A tall cabinet must not tip forward, and two of these hold its top to the wall. Each has to bear 100 N of outward pull.

Datum: the rear edge of the cabinet's top, at its underside. The top is 18 mm board, with pilots for a 4 mm screw, from below, 55 and 35 in front of the edge. The cabinet stands either against the wall or 20 off it, for a skirting board. A thin back sheet, 13 to 16 in front of the edge, has a notch 30 wide that reaches 51 down; the buyer works through it from inside.

The wall screw is 5 mm. A drill driver needs its axis at least 25 below the top, and a hole in the wall is never quite at the right height. Indoors; 20,000 a year.

It is an angle of mild steel strip, 20 wide to pass the notch and 2.5 thick. One leg runs 65 forward under the top; the other hangs 45 down the wall.

The wall slot, 5.5 wide, lets the screw sit 28 to 34 down: low enough for the driver, with 6 to forgive the drilled hole. The worst case is the screw at 34. Then 100 N × 32.75 mm bends the 14.5 of steel left beside the slot, and 217 MPa results, under the yield of 235 even without help from the upper leg.

The upper slot is 4.5 wide, its far end centred 55 from the corner. In either standing position the screw sits at that end, so a pull meets metal and doesn't rely on friction. At gaps between 0 and 20 the slot still fits, but the bracket can slip until the screw reaches the end.

A progressive die pierces, trims the round ends and bends, with an inside radius of one thickness. Zinc plating follows.

The part in FreeCAD (millimetres):

```python
"""Wall bracket."""

import math

import FreeCAD as App
import Part
from FreeCAD import Vector

BRACKET_W = 20
BRACKET_T = 2.5
BRACKET_L = 65
BRACKET_H = 45
TOP_SLOT, TOP_SLOT_W = (15, 55), 4.5  # its ends, from the corner; the screw stands at the far one, which takes the pull
WALL_SLOT, WALL_SLOT_W = (28, 34), 5.5  # for a 5 mm wall screw, low enough for a drill driver under the top


def profile_point(y, z):
    return Vector(-BRACKET_W / 2, y, z)


def bend_arc(radius):
    center = -2 * BRACKET_T
    mid = center + radius * math.sqrt(0.5)
    return Part.Arc(
        profile_point(center, center + radius),
        profile_point(mid, mid),
        profile_point(center + radius, center),
    ).toShape()


profile = Part.Wire([
    Part.makePolygon([profile_point(-BRACKET_L, 0), profile_point(-2 * BRACKET_T, 0)]).Edges[0],
    bend_arc(2 * BRACKET_T),
    *Part.makePolygon([
        profile_point(0, -2 * BRACKET_T),
        profile_point(0, -BRACKET_H),
        profile_point(-BRACKET_T, -BRACKET_H),
        profile_point(-BRACKET_T, -2 * BRACKET_T),
    ]).Edges,
    bend_arc(BRACKET_T),
    *Part.makePolygon([
        profile_point(-2 * BRACKET_T, -BRACKET_T),
        profile_point(-BRACKET_L, -BRACKET_T),
        profile_point(-BRACKET_L, 0),
    ]).Edges,
])
bracket = Part.Face(profile).extrude(Vector(BRACKET_W, 0, 0))

for angle, length, slot, width in ((0, BRACKET_L, TOP_SLOT, TOP_SLOT_W), (90, BRACKET_H, WALL_SLOT, WALL_SLOT_W)):
    # round end and slot of each leg
    left = Vector(-BRACKET_W / 2, BRACKET_W / 2 - length, -BRACKET_T)
    right = Vector(BRACKET_W / 2, BRACKET_W / 2 - length, -BRACKET_T)
    round_end = Part.Wire([
        Part.Arc(left, Vector(0, -length, -BRACKET_T), right).toShape(),
        *Part.makePolygon([
            right,
            Vector(BRACKET_W / 2, -BRACKET_W / 2 - length, -BRACKET_T),
            Vector(-BRACKET_W / 2, -BRACKET_W / 2 - length, -BRACKET_T),
            left,
        ]).Edges,
    ])

    r = width / 2
    near, far = -slot[0], -slot[1]
    near_left, near_right = Vector(-r, near, -BRACKET_T), Vector(r, near, -BRACKET_T)
    far_left, far_right = Vector(-r, far, -BRACKET_T), Vector(r, far, -BRACKET_T)
    screw_slot = Part.Wire([
        Part.Arc(near_left, Vector(0, near + r, -BRACKET_T), near_right).toShape(),
        Part.LineSegment(near_right, far_right).toShape(),
        Part.Arc(far_right, Vector(0, far - r, -BRACKET_T), far_left).toShape(),
        Part.LineSegment(far_left, near_left).toShape(),
    ])

    for outline in (round_end, screw_slot):
        cutter = Part.Face(outline).extrude(Vector(0, 0, 2 * BRACKET_T))
        cutter.rotate(Vector(0, 0, 0), Vector(1, 0, 0), angle)
        bracket = bracket.cut(cutter)

result = bracket
Part.show(result)
```
